Where the robot's wrist begins to turn, a ring must hold the main bearing's outer race, carry the outer seal and show the axis's zero. Take z from the bearing's front face, forwards.

The bearing is 150 × 166 × 8. Its housing's 166 bore runs on to z 1.8, where a face 194 across has twelve M4 threads on a 180 circle, 9.7 deep, the first at 15°. The turning hub passes through with a seal land 156 across, and its flange, 182 across, begins at z 11. The seal is 156 × 166 × 5. The hub has a 4 mm notch in its rim from radius 90 outwards; a setting blade must lie in it and in this part, at 90°.

The overturning moment is 230 N m with acceleration. Paint mist and solvent outside, grease inside. 120 a year.

Each screw sees at most 4 × 230 / (12 × 0.18) = 426 N, which is light work for M4. So 6061-T6 will do, turned with the seal bore set true to the pilot, then drilled and painted.

A pilot 165.9 across and 2 long enters the housing's bore and bears on the race. Because the bore is only 1.8 deep there, the flange starts 0.2 off the housing and the screws press on the bearing first. They pull outside the race, so at about 600 N each the ring has tipped until its rim touches the housing, and the race then gets about half of any further pull. Of 4 kN in a tightened M4 that leaves it some 2.2 kN, five times the 426 N. The gap and the loose pilot would let solvent in and grease out, so flange sealant goes between flange and housing before the screws are tightened.

The flange is 194 across, to match the housing, and ends at z 10, 1 mm short of the turning hub. The seal sits in a bore 166 across and 5 deep. Behind it the ring narrows to 159, which clears the land by 1.5 all round.

Screw heads are sunk 4.4, below the face, with 3.6 of metal under them. The zero notch is 4 wide and 1 deep, and lies between two screws.

The part in CadQuery (millimetres):

```python
"""Roll retainer."""

import cadquery as cq

LEAD_IN = 0.5
WIDE_FIT = 0.05  # what a spigot's radius is under its seat's in large seats, H8/f7
CLEAR = {3: 3.4, 4: 4.5, 5: 5.5, 6: 6.6, 8: 9, 10: 11, 12: 13.5, 16: 17.5, 20: 22}
SINK = {4: 8, 5: 10, 6: 11}
BEARING_150 = (75, 83)
SHOULDER_IN = 3
COLLAR_R = (118, 114, 97)
RETAINER_T, RETAINER_PILOT, RETAINER_R, WRIST_SEAL_W = 10, 2, 90, 5
ROLL_FLANGE_R = 91
MARK_W, MARK_DEPTH = 4, 1  # a wrist axis is at zero when a blade lies in both of its notches

SEAL_LAND_R = BEARING_150[0] + SHOULDER_IN
RETAINER = [(SEAL_LAND_R + 1.5, 0), (BEARING_150[1] - WIDE_FIT, 0), (BEARING_150[1] - WIDE_FIT, RETAINER_PILOT), (COLLAR_R[2], RETAINER_PILOT), (COLLAR_R[2], RETAINER_T),
            (SEAL_LAND_R + 5, RETAINER_T), (SEAL_LAND_R + 5, RETAINER_T - WRIST_SEAL_W), (SEAL_LAND_R + 1.5, RETAINER_T - WRIST_SEAL_W)]


def outside_corner(edge):
    """True unless the edge is at the root of the pilot or of the seal's seat."""
    at_root = abs(edge.radius() - BEARING_150[1]) < 1 and 1 < edge.Center().z < RETAINER_T - 1
    return not at_root


def zero_notch():
    """A zero notch on the +y side, from its round end outward."""
    r = MARK_W / 2
    y = ROLL_FLANGE_R - 4 + r
    return (
        cq.Workplane("XY", origin=(0, 0, RETAINER_T))
        .moveTo(-r, y + 20)
        .lineTo(-r, y)
        .threePointArc((0, y - r), (r, y))
        .lineTo(r, y + 20)
        .close()
        .extrude(-MARK_DEPTH)
    )


def make_roll_retainer():
    return (
        cq.Workplane("XZ")
        .polyline(RETAINER)
        .close()
        .revolve(360, (0, 0), (0, 1))
        .edges("%CIRCLE")
        .filter(outside_corner)
        .chamfer(LEAD_IN)
        .faces(">Z")
        .workplane(origin=(0, 0, RETAINER_T))
        .polarArray(RETAINER_R, 15, 360, 12)
        .cboreHole(CLEAR[4], SINK[4], 4 + 0.4)
        .cut(zero_notch())
    )


result = make_roll_retainer()
```
